A slide-in power module has to lock itself into its bay and come free under a thumb. Millimetres: x from the module's left side, y back from its front face, z from its underside.
- Module's right wall: x 79.2 to 80, with a slot y 4.5 to 18.5, z 14.4 to 17. Free wall for fixing: y 42 to 58, below z 15.
- Bay wall: 1 thick, up to 0.6 away from the module, with a hole y 4.5 to 19.5, z 14 to 18. The module enters rear end first.
- The front panel is open below z 17.2 and right of x 74.6; that edge ends the travel.
- A plastic grip on the front end takes the thumb 25 mm ahead of the panel, pushing left with less than 20 N. It reaches 9 mm to the right of its root and must stay inside x 80.
- 100,000 a year.

Spring, arm and catch can be one strip: 420 stainless, 12 x 0.8 mm, stamped and bent soft, then hardened to 46 HRC. Two rivets hold its root.

The catch folds out from the upper edge and stands 2.4 mm proud of the wall, so 1.8 mm remains at the widest gap. A ramp behind it rides over the bay's wall; the square front edge locks. From the root to the thumb is 67 mm, to the catch 37 mm. Sinking the catch takes 6.6 N, and a knee that presses the leaf against the wall adds about 3.4 N. A leaf bent to the shape in which it sits would just touch the wall's front edge at y 0 and have none of this preload. The knee's bend at y 35.5 is therefore 2.5° sharper, so that the free leaf stands 1.55 mm further right at y 0. The program draws this free shape; once the leaf is riveted in, the wall's edge holds it back.

At the panel's stop the load is about 11.7 N, which puts some 810 MPa on the 9.4 mm of metal beside the first rivet. That is why it is hardened. Bends have an inside radius of 1.2 mm, one and a half thicknesses. Ahead of the panel the leaf jogs 9.2 mm inward to keep the grip inside the module's width. It ends in a 9 mm tang with a 3.5 mm hole that keys the grip.

The part in FreeCAD (millimetres):

```python
"""Latch leaf, drawn in its free shape. Bent soft, then hardened to spring temper. From its knee it leans back to the wall, on whose front edge it presses once riveted in."""

from math import atan, copysign, cos, degrees, tan

import FreeCAD as App
import Part
from FreeCAD import Vector

W = 80
T = 0.8  # sheet
LEAF_T, LEAF_R, LEAF_W, LEAF_Z = 0.8, 1.2, 12, 8.5
LEAF_X = W - T - LEAF_T / 2
LEAF_END = 56
RIVET_Y = (44, 52)
RIVET_HOLE = 2.6
KNEE = 0.8
KNEE_Y = (40.5, 35.5)
KNEE_FREE = 2.5  # degrees that the knee is bent further than it sits, for preload
JOG_Y, JOG, TANG_ANGLE, TANG_L, TANG_W = (-9.5, -10.8), 9.2, 10, 9, 9
CATCH_Y, CATCH_L, CATCH_LAND, CATCH_OUT = 5, 13, 1.5, 2.4  # the ramp starts flush with the wall

X = Vector(1, 0, 0)
Z = Vector(0, 0, 1)


def folded(axis, *points):
    """Section of a folded sheet, from the corners of its middle line."""
    ways = [(b - a).normalize() for a, b in zip(points, points[1:])]
    normals = [axis.cross(d) for d in ways]
    bend = LEAF_R + LEAF_T / 2
    # start, middle and end of each bend, with the normals there
    stations = [(points[0], normals[0])]
    for p, d, e, m, n in zip(points[1:], ways, ways[1:], normals, normals[1:]):
        half = d.getAngle(e) / 2
        setback = bend * tan(half)
        rise = copysign(bend * (1 / cos(half) - 1), d.cross(e).dot(axis))
        middle = (m + n).normalize()
        stations += [(p - d * setback, m), (p + middle * rise, middle), (p + e * setback, n)]
    stations.append((points[-1], normals[-1]))
    left, right = ([p + n * (side * LEAF_T / 2) for p, n in stations] for side in (1, -1))

    outline = []
    last = right[0]
    for edge in (left, right[::-1]):
        outline.append(Part.LineSegment(last, edge[0]))
        last = edge[0]
        for start, middle, end in zip(edge[1::3], edge[2::3], edge[3::3]):
            outline += [Part.LineSegment(last, start), Part.Arc(start, middle, end)]
            last = end
        outline.append(Part.LineSegment(last, edge[-1]))
        last = edge[-1]
    return Part.Face(Part.Wire([curve.toShape() for curve in outline]))


def freed(place):
    """A place ahead of the knee, turned about it from where it sits to where it stands free."""
    turn = App.Placement(Vector(), App.Rotation(Z, KNEE_FREE), Vector(LEAF_X - KNEE, KNEE_Y[1], 0))
    return turn * place


def grip_place():
    """The shoulder of the leaf's tang, just past its last bend; the tang runs along -y."""
    bend = App.Placement(Vector(LEAF_X - JOG, JOG_Y[1], LEAF_Z), App.Rotation(Z, TANG_ANGLE))
    return freed(bend * App.Placement(Vector(0, -2, 0), App.Rotation()))


tip = grip_place().multVec(Vector(0, -TANG_L, 0))
lean = KNEE / KNEE_Y[1]
arm = freed(App.Placement(Vector(LEAF_X, 0, LEAF_Z), App.Rotation(Z, degrees(atan(lean)))))
jog = [
    freed(App.Placement(Vector(x, y, LEAF_Z), App.Rotation())).Base
    for x, y in ((LEAF_X - lean * JOG_Y[0], JOG_Y[0]), (LEAF_X - JOG, JOG_Y[1]))
]
top, root, reach = LEAF_W / 2 + LEAF_R + LEAF_T / 2, LEAF_R + LEAF_T / 2, W + CATCH_OUT - LEAF_X + lean * CATCH_Y

leaf = folded(
    Z,
    Vector(LEAF_X, LEAF_END, LEAF_Z),
    Vector(LEAF_X, KNEE_Y[0], LEAF_Z),
    Vector(LEAF_X - KNEE, KNEE_Y[1], LEAF_Z),
    *jog,
    tip,
).extrude(Vector(0, 0, LEAF_W))
leaf = leaf.translated(Vector(0, 0, -LEAF_W / 2))

# the catch, folded from the upper edge
catch = folded(
    Vector(0, -1, 0),
    Vector(0, CATCH_Y, LEAF_W / 2 - 1),
    Vector(0, CATCH_Y, top),
    Vector(reach, CATCH_Y, top),
).extrude(Vector(0, CATCH_L, 0))
# its front edge is square, its rear one a ramp
corners = [(reach, CATCH_Y + CATCH_LAND), (reach, CATCH_Y + CATCH_L), (root, CATCH_Y + CATCH_L)]
outline = Part.makePolygon([Vector(x, y, top - LEAF_T) for x, y in corners + corners[:1]])
ramp = Part.Face(outline).extrude(Vector(0, 0, 2 * LEAF_T))
catch = catch.cut(ramp)
catch.Placement = arm
leaf = leaf.fuse(catch)

rivet_holes = [
    Part.makeCylinder(RIVET_HOLE / 2, 2 * LEAF_T, Vector(LEAF_X - LEAF_T, y, LEAF_Z), X)
    for y in RIVET_Y
]
leaf = leaf.cut(Part.makeCompound(rivet_holes))

# the tang is narrower than the leaf, and its hole keys the grip
tang_cuts = [Part.makeCylinder(1.75, 2, Vector(-1, -TANG_L / 2, 0), X)]
for z in (-1, 1):
    corner = Vector(-1, -TANG_L - 1, z * LEAF_W / 2 - (LEAF_W - TANG_W) / 2)
    tang_cuts.append(Part.makeBox(2, TANG_L + 1, LEAF_W - TANG_W, corner))
tang_cuts = Part.makeCompound(tang_cuts)
tang_cuts.Placement = grip_place()
leaf = leaf.cut(tang_cuts)

result = leaf.removeSplitter()
Part.show(result)
```
